Two wheels and a mitre gear are fixed to one axle in a mopping robot that runs on wet, soapy floors; 100,000 axles are needed a year, and each joint is made by a hand press without a gauge. From the carrier's middle, plain plastic bearings of 3.22 mm bore end at ±23.5 mm, the wheel hubs grip from 27 mm outward in 2.9 mm bores whose floors belong at ±34 mm, and the gear, with a 3.3 mm through bore, sits from 3.5 to 8.5 mm on one side and must pass over one end of the axle to get there. A jolt can put 21 N on one wheel at 33.5 mm, and a stalled motor gives 131 mN m.

The bearings and hubs lead to a 3 mm shaft, 68 mm long, whose ends stop both wheels at the right width. The worst bending is at the bearing's outer end: 21 N × 10 mm = 210 N mm on 2.65 mm³ is 80 MPa. Stainless 304 bears that and does not rust in detergent.

The gear has to slide freely over the 3 mm shank and grip only at its own place, so there the shaft thickens to 3.4 mm. A collar 5 mm across and 1.2 mm thick stops the gear's toe at 3.5 mm, which sets the mesh. Under the gear's last 0.5 mm the seat tapers back to 3 mm.

Cold heading suits the shape and volume: wire of the seat's size is reduced at both ends and the collar is upset, with no metal cut away. The gear's seat and both tips are then knurled to carry torque into the plastic, and chamfered ends start the presses.

The model, in FreeCAD:

```python
"""Axle."""

import FreeCAD as App
import Part
from FreeCAD import Vector

SHAFT_D = 3
AXLE_HALF, AXLE_SEAT_D, AXLE_COLLAR = 34, 3.4, (5, 1.2)
MITRE_TOE = 3.5
MITRE_BACK = 8.5


def turned_profile(points):
    """Revolves a profile of (radius, z) about z."""
    vectors = [Vector(r, 0, z) for r, z in points]
    profile = Part.Face(Part.makePolygon(vectors + vectors[:1]))
    return Part.makeSolid(profile.revolve(Vector(0, 0, 0), Vector(0, 0, 1), 360))


def shaft_profile(z0, z1):
    r = SHAFT_D / 2
    return [(0, z0), (r - 0.3, z0), (r, z0 + 0.3), (r, z1 - 0.3), (r - 0.3, z1), (0, z1)]


def axle_profile():
    """A plain shaft along z with a collar, and beyond it a thicker seat for the mitre gear."""
    shaft, seat, collar, back = shaft_profile(-AXLE_HALF, AXLE_HALF), AXLE_SEAT_D / 2, AXLE_COLLAR[0] / 2, MITRE_TOE - AXLE_COLLAR[1]
    middle = [(SHAFT_D / 2, back - 0.2), (SHAFT_D / 2 + 0.2, back), (collar - 0.2, back), (collar, back + 0.2), (collar, MITRE_TOE), (seat + 0.2, MITRE_TOE), (seat, MITRE_TOE + 0.2),
              (seat, MITRE_BACK - 0.5), (SHAFT_D / 2, MITRE_BACK)]
    return shaft[:3] + middle + shaft[3:]


# drawn smooth, without the knurls under the gear and both wheels
axle = turned_profile(axle_profile())

result = axle
Part.show(result)
```
